Two drag chains feed the heads of a bridge machine and lie behind its beam, on a shelf that this piece has to provide between uprights 660 mm apart. From the middle of the beam's rail plane (y back, z up), the beam's flat top is at z 52 and ends at y 54, with M4 threads at y 32.5, x 0 and ±220. The chains are 48 mm wide and centred on y 140; their fixed ends are held by M3 screws at x ±65, y 130 and 150, and their cables rise from below inside x ±55 over a width of 37 mm. Sensor leads come up at x ±285, y 70 through 22 mm grommets, and a lower cover is fastened from behind by M3 screws at x ±95 and ±285, z 42, its inner face at y 170.5; each chain with cables weighs under 1 kg, and 300 shelves are needed a year.

The shelf overhangs the beam by 116 mm but carries little. Sheet steel of 1.52 mm is enough: 20 N at the chains, spread over the full width, bends it about 0.2 mm. DC01 is laser-cut, folded once and powder coated.

The flat part lies on the beam and is held by three M4 screws. At the rear it turns down 19.5 mm. This flange stiffens the free edge and takes the lower cover's screws.

One opening, 110 × 37 mm, lets both chains' cables up in the middle, and both fixed ends are screwed down beside it. Their M3 threads are cut straight into the sheet. With a 0.5 mm pitch that gives three turns, enough for light chains, and no loose nuts are needed where hands cannot reach.

The width of 659 mm leaves 0.5 mm at each upright, so the tray slides in from behind.

The part in OpenSCAD (millimetres):

```openscad
// Chain tray.

$fn = 96;
eps = 0.01;

PANEL = 1.52;
TAP_3 = 3;
CLEARANCE_4 = 4.5;

CHAIN_IN_W = 37;
CORE = 330;
BEAM_HALF = 52;
GUTTER_Y = [27, 172];
CHAIN_Y = 140;
CHAIN_COMBS = [57, 17];
GROMMET_AT = [285, 70, BEAM_HALF];  // the X sensor goes through it with its lead, right side
GROMMET_HOLE = 22;

edge = BEAM_HALF + PANEL;
rear = GUTTER_Y[1] - PANEL;
lip = BEAM_HALF - 18;

function pair(half, middle = 0) = [middle - half, middle + half];
function row(count, pitch, middle = 0) =
    [for (k = [0 : count - 1]) middle + (k - (count - 1) / 2) * pitch];

// Every point with these coordinates.
function grid(xs, ys, zs) = [for (x = xs, y = ys, z = zs) [x, y, z]];

GUTTER_TOP_FIX = grid(row(3, 220), [32.5], [BEAM_HALF]);
GUTTER_REAR_FIX = grid(row(4, 190), [rear], [42]);
CHAIN_FIX = grid(pair(CHAIN_COMBS[0] + 8), pair(10, CHAIN_Y), [BEAM_HALF]);

// Rectangle between two corners, its upper right corner rounded.
module rounded_corner(low, high, radius) {
    size = high - low;
    translate(low)
        hull() {
            square([size.x - radius, size.y]);
            square([size.x, size.y - radius]);
            translate([size.x - radius, size.y - radius]) circle(radius);
        }
}

// Sheet bent down at the rear, to an inside radius of its thickness.
module folded() {
    rotate([90, 0, 90])
        linear_extrude(2 * (CORE - 0.5), center = true)
            difference() {
                rounded_corner([GUTTER_Y[0], lip], [rear, edge], 2 * PANEL);
                rounded_corner([GUTTER_Y[0] - 1, lip - 1], [rear - PANEL, BEAM_HALF], PANEL);
            }
}

// Holes through the sheet, upwards unless turned.
module drill(points, d, turn = [0, 0, 0]) {
    for (p = points)
        translate(p) rotate(turn) translate([0, 0, -eps])
            cylinder(d = d, h = PANEL + 2 * eps);
}

module chain_opening(radius = 2) {
    translate([0, CHAIN_Y, BEAM_HALF - eps])
        linear_extrude(PANEL + 2 * eps)
            offset(r = radius)
                square([2 * (CHAIN_COMBS[0] - 2 - radius), CHAIN_IN_W - 2 * radius], center = true);
}

module tray() {
    difference() {
        folded();
        chain_opening();
        drill(grid(pair(GROMMET_AT.x), [GROMMET_AT.y], [GROMMET_AT.z]), GROMMET_HOLE);
        drill(GUTTER_TOP_FIX, CLEARANCE_4);
        drill(GUTTER_REAR_FIX, TAP_3, [90, 0, 0]);
        drill(CHAIN_FIX, TAP_3);
    }
}

tray();
```
